- First gear of a robot's wrist drive, carried by the servo motor's shaft alone.
- Motor: 14 N m rated, 42 N m peak, up to 3,000 rpm, reversing.
- Datum: the motor's flange face. The shaft is 25 mm thick and ends at 15 mm. It has a plain 16 mm hole, 30 mm deep, and no keyway.
- Mating gear: module 2, 85 teeth, no profile shift, 115 mm from the motor's axis, teeth from 52 to 66 mm.
- The motor is fitted with the pinion already on its shaft; the pinion must pass through a 110 mm bore.
- Oil bath.
- Tooth flanks cannot be ground in our shop; up to 0.2 mm of play in the mesh is accepted.
- We build 1,500 a year.

A plain hole in the shaft leaves a press fit as the drive. The shank is ground to 16.03 mm and enters 28 mm. At about 116 MPa and a friction of 0.12 it holds some 150 N m, over three times the motor's peak.

The centre distance gives 30 teeth. Tip diameter is 64 mm, so the pinion passes the 110 mm bore on the motor's shaft. Its teeth run from 51 to 67 mm, 1 mm past the mating gear at each side, so the full face meshes despite tolerances.

A 24 mm neck bridges the 36 mm between shaft and teeth. The weakest section is the shank at the shaft's mouth: 1.5 kN at 44 mm bends it to about 160 MPa at peak.

16MnCr5 is case-hardened for hard flanks over a tough core. Each tooth is 0.1 mm thin, to leave room for hardening distortion.

CAD program (build123d, mm):

```python
"""Bend pinion."""

import math
from collections import namedtuple
from build123d import *

Round = namedtuple("Round", "outside bores chamfer", defaults=((), 0.5))
Teeth = namedtuple("Teeth", "module count start end shift backlash", defaults=(0, 0.05))
Plug = namedtuple("Plug", "thread nut length")
DRILL_POINT = 0.6  # its slope, at 118 degrees


class Motor(namedtuple("Motor", "flange corner plate body length pilot circle screw shaft shank cover_circle plug")):
    tight_shank = property(lambda self: round(1.002 * self.shank, 2))  # a pinion's, which holds three times the peak torque


def polar(radius, angle, centre=(0, 0)):
    return centre[0] + radius * math.cos(math.radians(angle)), centre[1] + radius * math.sin(math.radians(angle))


def facing(side, level, spot=(0, 0)):
    """The plane that faces that side ("-Y") at that level, with its origin at the spot."""
    k = "XYZ".index(side[1])
    origin, normal = list(spot), [0, 0, 0]
    origin.insert(k, level)
    normal[k] = 1 if side[0] == "+" else -1
    return Plane(origin, x_dir=(0, 1, 0) if k == 0 else (1, 0, 0), z_dir=normal)


def tip(teeth):
    return round(teeth.module * (teeth.count + 2 + 2 * teeth.shift), 2)


WRIST_PLUG = Plug(23, 26, 50)
MEDIUM = Motor(130, 165, 12, 120, 190, 110, 145, 8, 25, 16, 92, WRIST_PLUG)
SHAFT_END = 15
SHANK_DEPTH = 30
CHEEK = 142
BEND_BACK = CHEEK + 22
WHEEL_5_TEETH, IDLER_TEETH = [Teeth(2, count, BEND_BACK + 4, BEND_BACK + 18) for count in (63, 85)]
MOTOR_5_FACE = 116
PINION_5_TEETH = Teeth(2, 30, IDLER_TEETH.start - MOTOR_5_FACE - 1, IDLER_TEETH.end - MOTOR_5_FACE + 1)
PINION_5 = Round([SHAFT_END - SHANK_DEPTH + 2, (MEDIUM.tight_shank, SHAFT_END), (24, PINION_5_TEETH.start), (tip(PINION_5_TEETH), PINION_5_TEETH.end)])


def mouths(holes, lift=0):
    return [holes.place * facing(holes.side, holes.level, spot).offset(lift).location for spot in holes.spots]


def outline(points):
    """A polygon; a point with a third number is rounded to that radius."""
    with BuildSketch() as sketch:
        Polygon(*[p[:2] for p in points], align=None)
        for p in points:
            if len(p) > 2:
                fillet(sketch.vertices().sort_by_distance((*p[:2], 0))[0], p[2])
    return sketch.sketch.face()


def revolved(points, plane=Plane.XY):
    """An outline of (radius, height), revolved about the plane's normal."""
    with BuildPart() as body:
        revolve(Plane.XZ * outline(points), Axis.Z)
    return plane * body.part


def profile(shape):
    """The closed (radius, height) outline of a turned shape, with its outer corners chamfered."""
    def stairs(steps):
        heights = [steps[0], *(z for _, z in steps[1:])]
        return [(d / 2, z) for k, (d, _) in enumerate(steps[1:]) for z in heights[k:k + 2]]

    outer = stairs(shape.outside)
    low, high = outer[0][1], outer[-1][1]
    inner = [p for bore in shape.bores for p in stairs(bore)]
    if not inner:
        inner = [(0, low), (0, high)]
    elif inner[-1][1] < high:
        inner += [(0, inner[-1][1]), (0, high)]
    ring, points = [Vector(p) for p in outer + inner[::-1]], []
    for before, here, after in zip(ring[-1:] + ring, ring, ring[1:] + ring[:1]):
        come, go = here - before, after - here
        if here.X and come.cross(go).Z > 0 and min(come.length, go.length) > 1.2 * shape.chamfer:
            points += [here - come.normalized() * shape.chamfer, here + go.normalized() * shape.chamfer]
        else:
            points.append(here)
    return [(p.X, p.Y) for p in points]


def drill(*hole_groups):
    """Cuts holes in the part being built: threads at their major diameter, with the drill's point below."""
    for holes in hole_groups:
        r, depth = holes.d / 2, holes.depth
        if holes.thread:
            steps = [(holes.thread / 2, 0.5), (holes.thread / 2, -holes.thread_depth), (r, -holes.thread_depth)]
        elif holes.sink:
            steps = [(holes.sink[0] / 2, 0.5), (holes.sink[0] / 2, -holes.sink[1]), (r, -holes.sink[1])]
        else:
            steps, depth = [(r, 0.5)], depth + holes.reamed
        tool = revolved([(0, 0.5), *steps, (r, -depth), (0, -depth - DRILL_POINT * r)])
        with Locations(*mouths(holes)):
            add(tool, mode=Mode.SUBTRACT)


def cut_teeth(teeth):
    """Cuts involute tooth gaps, 20 degrees, with a tooth on +x."""
    m, pressure = teeth.module, math.radians(20)
    pitch = m * teeth.count / 2
    base, root, beyond = pitch * math.cos(pressure), pitch + (teeth.shift - 1.25) * m, pitch + (teeth.shift + 1.1) * m
    width = math.pi / 2 + teeth.backlash - 2 * teeth.shift * math.tan(pressure)

    def flank(radius, side):
        roll = math.acos(min(base / radius, 1))
        half = width / teeth.count - (math.tan(pressure) - pressure) + (math.tan(roll) - roll)
        return polar(radius, side * math.degrees(half))

    start = max(base, root)
    radii = [start + (beyond - start) * (k / 5) ** 1.5 for k in range(6)]
    with BuildSketch() as gap:
        with BuildLine():
            for side in (-1, 1):
                Spline(*[flank(r, side) for r in radii])
                if root < base:
                    Line(flank(root, side), flank(base, side))
            Line(flank(root, -1), flank(root, 1))
            Polyline(flank(beyond, -1), (beyond + m, 0), flank(beyond, 1))
        make_face()
        if root < base:
            fillet(gap.vertices().group_by(Axis.X)[0], 0.95 * min(flank(root, 1)[1], base - root))
    cutter = Solid.extrude(Pos(0, 0, teeth.start) * gap.sketch.face(), (0, 0, teeth.end - teeth.start))
    with PolarLocations(0, teeth.count, 180 / teeth.count):
        add(cutter, mode=Mode.SUBTRACT)


def lathe_piece(shape, *hole_groups, teeth=None):
    with BuildPart() as piece:
        with BuildSketch(Plane.XZ):
            Polygon(*profile(shape), align=None)
        revolve(axis=Axis.Z)
        if teeth:
            cut_teeth(teeth)
        drill(*hole_groups)
    return piece.part


result = lathe_piece(PINION_5, teeth=PINION_5_TEETH)
```
